A plastic cover closes a service opening at the back of a robot's shoulder. This part seals the joint between them. Datum: centre of the opening.
- Casting: a machined flat round an opening of 68 × 52 mm.
- Cover: rim 92 × 72 mm over all with 10 mm corners, and a wall 2.5 mm thick.
- Four feet on the cover, 7 mm across and 1 mm high, stand 38 mm to each side and 28 mm above and below. They touch the casting, and the screws pass through them.
- The gap under the rim is therefore 1 mm.
- Coolant splashes and oil mist; the cover comes off at service and goes back on the same seal.
- 400 a year.

The feet fix the gap at 1 mm, so the seal must be thicker than that and soft enough not to bend a 2.5 mm plastic wall. Closed-cell nitrile sponge 1.5 mm thick is squeezed by a third. It stands oil and springs back when the cover is lifted.

The outline follows the cover's rim. The strip is 5 mm wide, twice the wall, so the rim still lands on it if the part is laid a little off. Round each foot it widens to a pad 14 mm across with a 7 mm hole, which leaves 3.5 mm of sponge on the inner side of the screw.

It is a flat ring of one thickness, so a steel-rule die cuts it in one stroke.

The model, in build123d:

```python
"""Rear gasket."""

import math
from build123d import *

CUT = Mode.SUBTRACT


def oblong(x0, x1, z0, z1, r):
    """The corners (x, z, radius) of a rounded rectangle."""
    return [(x0 + r, z0 + r, r), (x1 - r, z0 + r, r), (x1 - r, z1 - r, r), (x0 + r, z1 - r, r)]


GASKET = 1
FOAM = 1.5  # the gaskets' sheet, squeezed by a third to GASKET
HEAD = {3: 5.5, 4: 7, 5: 8.5, 6: 10, 8: 13, 10: 16}
REAR_SIZE = (92, 72)
REAR_COVER_HEIGHT = 12
REAR_SPOTS = [(y, z) for y in (-38, 38) for z in (-28, 28)]


def outline(corners, inset=0.0):
    """A face in XY, bounded by arcs round the corners (x, y, radius; negative where hollow) and the tangents between them."""
    corners = [(x, y, r - inset) for x, y, r in corners]
    normals = [math.atan2(b[1] - a[1], b[0] - a[0]) - math.acos((a[2] - b[2]) / math.dist(a[:2], b[:2])) for a, b in zip(corners, corners[1:] + corners[:1])]
    rim = lambda c, angle: (c[0] + c[2] * math.cos(angle), c[1] + c[2] * math.sin(angle))
    edges = []
    for k, corner in enumerate(corners):
        start, end = normals[k - 1], normals[k]
        sweep = (end - start) % math.tau - (math.tau if corner[2] < 0 else 0)
        edges.append(Edge.make_three_point_arc(rim(corner, start), rim(corner, start + sweep / 2), rim(corner, end)))
        edges.append(Edge.make_line(rim(corner, end), rim(corners[(k + 1) % len(corners)], end)))
    return Face(Wire(edges))


def centred(size, r, at=(0, 0)):
    return oblong(at[0] - size[0] / 2, at[0] + size[0] / 2, at[1] - size[1] / 2, at[1] + size[1] / 2, r)


REAR_PAN = (centred(REAR_SIZE, 10), REAR_COVER_HEIGHT, 6, REAR_SPOTS, 4)
corners = REAR_PAN[0]
width = 5
spots = REAR_SPOTS
d = 4

with BuildSketch() as opening:
    add(outline(corners, width))
    with Locations(*spots):
        Circle(d + 3, mode=CUT)
with BuildPart() as part:
    with BuildSketch(Plane.XY.offset((GASKET - FOAM) / 2)):
        add(outline(corners))
        add(opening.sketch, mode=CUT)
        with Locations(*spots):
            Circle(HEAD[d] / 2, mode=CUT)
    extrude(amount=FOAM)

result = part.part
```
